A sorting bin needs a housing for its 10.1 inch touch module, which is 235 × 143 × 5 mm with a 56 mm square driver board standing 7 mm off the middle of its back. From the centre of the housing's rear face, it must take four M4 screws on a 75 mm square (VESA 75) from a bracket behind, pass the module's leads through the bracket's 44 × 22 mm central window, and hold a 40 × 9 mm Wi-Fi film antenna that has to transmit from inside. The bracket and the computer's hood behind the housing are aluminium, and cover its back to 76 mm each side of the middle. People touch and wipe it indoors all day, and the maker needs 150 yearly without paying for a mould.

Metal would shut in the antenna, and a mould is ruled out, so the case is sintered from PA12 and dyed black.

It is 240 × 148 × 16 mm. The module lies in a recess 5.5 mm deep with 0.5 mm clearance all round, inside a 2 mm frame, and rests on a 4.5 mm ledge that gives its 0.5 mm adhesive tape a seat. In a recess only as deep as the module, the tape would lift it 0.5 mm proud of the frame; with the tape's thickness added, the module lies flush. Behind the ledge the case is hollow down to a 2 mm back. That leaves 2 mm behind the driver board, and a flat place for the antenna. Its middle goes 98 mm to one side of the case's middle, where its near edge is 17.5 mm clear of the hood.

Four 11 mm bosses, 8 mm high, stand on the 75 mm square and miss the driver board's corners by about 8 mm. Their 5.6 mm holes take M4 threaded inserts, melted in from the rear, because plastic threads would wear when the screen is changed. The usual M4 insert needs that size: a 5 mm hole would be 0.6 mm too small, and the surplus melt would bulge the boss or run into the thread. The bosses keep a 2.7 mm wall. A 44 × 22 mm opening matches the bracket's window, and the rear edge is chamfered 1 mm.

The part in build123d (millimetres):

```python
"""Display case."""

import math
from build123d import *

DRILL_POINT = 118
DISPLAY_W = 240
DISPLAY_H = 148
DISPLAY_T = 16
PANEL = (235, 143, 5)  # outline of a 10.1 inch 16:9 module; it lights 224 x 126
DISPLAY_WALL = 2
TAPE_T = 0.5  # adhesive tape between ledge and module
VESA = 75  # VESA MIS-D 75, four M4
PORT_WINDOW = (44, 22)
UP = (Align.CENTER, Align.CENTER, Align.MIN)
DOWN = (Align.CENTER, Align.CENTER, Align.MAX)


def grid(width, height, x=0, y=0):
    """The four corners of a rectangle about (x, y)."""
    return [(x + i * width / 2, y + j * height / 2) for i in (-1, 1) for j in (-1, 1)]


def drill(places, diameter, depth, point=False):
    """A hole down from each place, with the drill's point if it is blind."""
    with Locations(*places):
        Cylinder(diameter / 2, depth, align=DOWN, mode=Mode.SUBTRACT)
        if point:
            with Locations((0, 0, -depth)):
                Cone(0, diameter / 2, diameter / 2 / math.tan(math.radians(DRILL_POINT / 2)), align=DOWN, mode=Mode.SUBTRACT)


ledge, boss = 4, 8
with BuildPart() as part:
    with BuildSketch():
        RectangleRounded(DISPLAY_W, DISPLAY_H, 3)
    extrude(amount=DISPLAY_T)
    chamfer(part.edges().group_by(Axis.Z)[0], 1)
    with BuildSketch(Plane.XY.offset(DISPLAY_T)):
        RectangleRounded(PANEL[0] + 1, PANEL[1] + 1, 1)
    extrude(amount=-PANEL[2] - TAPE_T, mode=Mode.SUBTRACT)  # the module lies flush on its tape
    with BuildSketch(Plane.XY.offset(DISPLAY_WALL)):
        Rectangle(PANEL[0] - 2 * ledge, PANEL[1] - 2 * ledge)
    extrude(amount=DISPLAY_T, mode=Mode.SUBTRACT)
    with Locations(*grid(VESA, VESA)):
        Cylinder(5.5, boss, align=UP)
    drill([(*at, boss) for at in grid(VESA, VESA)], 5.6, boss)  # heat-set inserts M4
    with BuildSketch():
        RectangleRounded(*PORT_WINDOW, 4)
    extrude(amount=DISPLAY_WALL, mode=Mode.SUBTRACT)

result = part.part
```
